Laboratories lead probes into an incubator through a port in its side wall, and shut the port with their own 50 mm stoppers. Design the lining of that port.

- The wall is 70 mm thick from the chamber's face to the outer face. Both skins are 1 mm stainless sheet with foam between them.
- The hole in the inner skin is 58 mm wide, the one in the outer skin 56.4 mm, on one axis.
- The stopper goes in from outside. Its bead is 51 mm across, and it needs a smooth bore of 50 mm. Nothing may stand out from the outer face.
- The lining is put in from the chamber before the wall is foamed, and must keep the foam out of the bore.
- On the chamber side 11 mm is free before the tray runners.
- Chamber 10 to 50 °C, room 15 to 30 °C. The lining should carry hardly any heat between the skins.
- It meets detergent and 70% ethanol.

We build 200 cabinets a year with one port each, and have no money for a mould.

A plain bush with a rim is quickly turned from stock PVC tube, and 200 a year wouldn't pay for a mould. PVC also keeps the skins apart thermally. The bush has 500 mm² of section over 70 mm, so it passes 0.16 x 0.0005 / 0.07 = 0.001 W/K. In stainless steel it would be about a hundred times as much.

The bore is 50 mm, which squeezes the stopper's bead by 1 mm. With 56 mm outside, the wall is 3 mm thick. The bush fits the outer skin's hole with 0.2 mm all round, so little foam can creep past, and ends flush with the outer face.

The inner skin's hole is 1 mm larger all round, so that the bush still enters if the two holes are slightly out of line. A rim 64 mm across covers that gap and stops the bush at the right depth. It is 3 mm thick, well inside the 11 mm that is free. The rim doesn't stop the bush from sliding back into the chamber, and the rising foam pushes it that way. The outer skin holds its end over only 1 mm, so a small slip would let foam into the bore. The rim is therefore bedded on the inner skin in neutral-cure silicone sealant, which must set before the wall is foamed.

A 0.5 mm chamfer on the leading end helps it find the outer hole.

CAD program (build123d, mm):

```python
"""Port sleeve."""

from build123d import *

WIDTH = 750
ROOM_W = 610
PORT_BORE = 50
PORT_D = 56
PORT_RIM = 64
PORT_RIM_T = 3
WALL = (WIDTH - ROOM_W) / 2
ON = (Align.CENTER, Align.CENTER, Align.MIN)
UNDER = (Align.CENTER, Align.CENTER, Align.MAX)

with BuildPart() as sleeve:
    Cylinder(PORT_D / 2, WALL, align=ON)
    Cylinder(PORT_RIM / 2, PORT_RIM_T, align=UNDER)
    chamfer(sleeve.edges().group_by(Axis.Z)[-1], 0.5)
    Hole(PORT_BORE / 2)

result = sleeve.part
```
